A cover is wanted for the outside of a tractor's front wheels, to keep stubble and wire off the hub and bolts. Radii are from the wheel's axis, depths outward from the tyre's middle plane.

- Rim: its bore is 289 mm in radius, with a ledge at 150 mm depth and its outer edge at 160 mm. Behind the ledge it narrows to 274 mm in radius, and the wheel disc closes it at 112 mm depth.
- Hub: it reaches 108.5 mm depth within a radius of 55 mm, and 107 mm within 85 mm.
- Supports: four steel cleats, 24 mm wide, with faces at 151 mm depth on a radius of 128 mm. Each takes three M8 screws, 14 degrees apart.
- Nothing may stand out past the rim.
- Mud and water that get behind it must get out again.
- Brushing crop, stones, pressure washing; 300 a year.

I form it from 3 mm ASA, black right through so that scratches don't show, and trim and drill it on the router.

The disc is 287 mm in radius, 2 mm inside the rim's bore. Its outer face is nowhere deeper than 156 mm, so the rim's edge takes the scrapes. A flat ring from 100 to 152 mm in radius lies on the cleats, with twelve 9 mm holes. Three screws at each cleat spread the pull where a single one could tear out.

Inside that ring the cover dips to 113 mm and passes the hub with 1.5 mm to spare. Outside it, a second dip to 140 mm makes a ridge and a groove, which stiffen the thin sheet against drumming.

In that groove are 18 windows, from 171 to 208 mm in radius with 16 mm spokes between. They let out only what falls past them. Mud gathers against the rim at 274 mm, 66 mm outside these windows, and the 2 mm gap round the disc passes water but not clods. So there are 18 more windows near the edge, one outside each of these, 40 mm long and from 247 to 277 mm in radius. They reach 3 mm past the rim's wall, so no lip holds the mud back, and they leave a band 10 mm wide round the edge of the disc.

CAD program (CadQuery, mm):

```python
"""Front wheel cover."""

import math
import cadquery as cq

COVER_T = 3
FRONT_COVER = [(0, 128), (30, 128), (44, 113), (78, 113), (100, 154), (152, 154), (163, 140), (216, 140), (229, 156), (287, 156)]
FRONT_WINDOWS = (18, 171, 208, 16)
FRONT_DRAINS = (247, 277, 40)  # one outside each window, for the mud on the rim: from radius, to radius, length
FRONT_POST_R = 128
COVER_POSTS = 4
POST_TURN = 22.5
CLEAT_ANGLE = 14


def sin(degrees):
    return math.sin(math.radians(degrees))


def cos(degrees):
    return math.cos(math.radians(degrees))


def tan(degrees):
    return math.tan(math.radians(degrees))


def outline(points, radii, plane="XY"):
    """A polygon on a plane; each corner is rounded by its own radius, the first one stays sharp."""
    corners = [cq.Vector(*p) for p in points]
    wire = cq.Workplane(plane).moveTo(corners[0].x, corners[0].y)
    for k in range(1, len(corners)):
        b, r = corners[k], radii[k]
        if not r:
            wire = wire.lineTo(b.x, b.y)
            continue
        back, on = (corners[k - 1] - b).normalized(), (corners[(k + 1) % len(corners)] - b).normalized()
        half = math.degrees(back.getAngle(on)) / 2
        start, end = b + back * (r / tan(half)), b + on * (r / tan(half))
        middle = b + (back + on).normalized() * (r / sin(half) - r)
        wire = wire.lineTo(start.x, start.y).threePointArc((middle.x, middle.y), (end.x, end.y))
    return wire.close()


def strip(points, thickness, radius, plane="XY"):
    """The section of a bent sheet: points run along one face, the metal lies to their left, radius is inside the bends."""
    near = [cq.Vector(*p) for p in points]
    ways = [(b - a).normalized() for a, b in zip(near, near[1:])]
    lefts = [cq.Vector(-w.y, w.x) for w in ways]
    far = [p + (a + b) * (thickness / (1 + a.dot(b))) for p, a, b in zip(near, [lefts[0], *lefts], [*lefts, lefts[-1]])]
    inside = [a.cross(b).z > 0 for a, b in zip(ways, ways[1:])]
    radii = lambda side: [0, *(radius + thickness * (left == side) for left in inside), 0]
    corners = [(p.x, p.y) for p in near + far[::-1]]
    return outline(corners, radii(True) + radii(False)[::-1], plane)


def ring(radius, count, start=0):
    """Points evenly spaced on a circle."""
    return [(radius * cos(start + 360 * k / count), radius * sin(start + 360 * k / count)) for k in range(count)]


FRONT_COVER_HOLES = [spot for s in (-1, 0, 1) for spot in ring(FRONT_POST_R, COVER_POSTS, POST_TURN + s * CLEAT_ANGLE)]

count, inner, outer, spoke = FRONT_WINDOWS
start, end, length = FRONT_DRAINS


def edge(r):
    return (r * cos(180 / count) + spoke / 2 * sin(180 / count), r * sin(180 / count) - spoke / 2 * cos(180 / count))


window = (
    cq.Workplane("XY")
    .polyline([edge(inner), edge(outer), (edge(outer)[0], -edge(outer)[1]), (edge(inner)[0], -edge(inner)[1])])
    .close()
    .extrude(250)
    .edges("|Z")
    .fillet(6)
)
drain = (
    cq.Workplane("XY")
    .center((start + end) / 2, 0)
    .rect(end - start, length)
    .extrude(250)
    .edges("|Z")
    .fillet(6)
)
holes = cq.Workplane("XY").pushPoints(FRONT_COVER_HOLES).circle(4.5).extrude(250)

cover = strip(FRONT_COVER[::-1], COVER_T, 4, "XZ").revolve(360, (0, 0, 0), (0, 1, 0))
cover = cover.cut(holes)
for k in range(count):
    for opening in (window, drain):
        cover = cover.cut(opening.rotate((0, 0, 0), (0, 0, 1), 360 * k / count))

result = cover
```
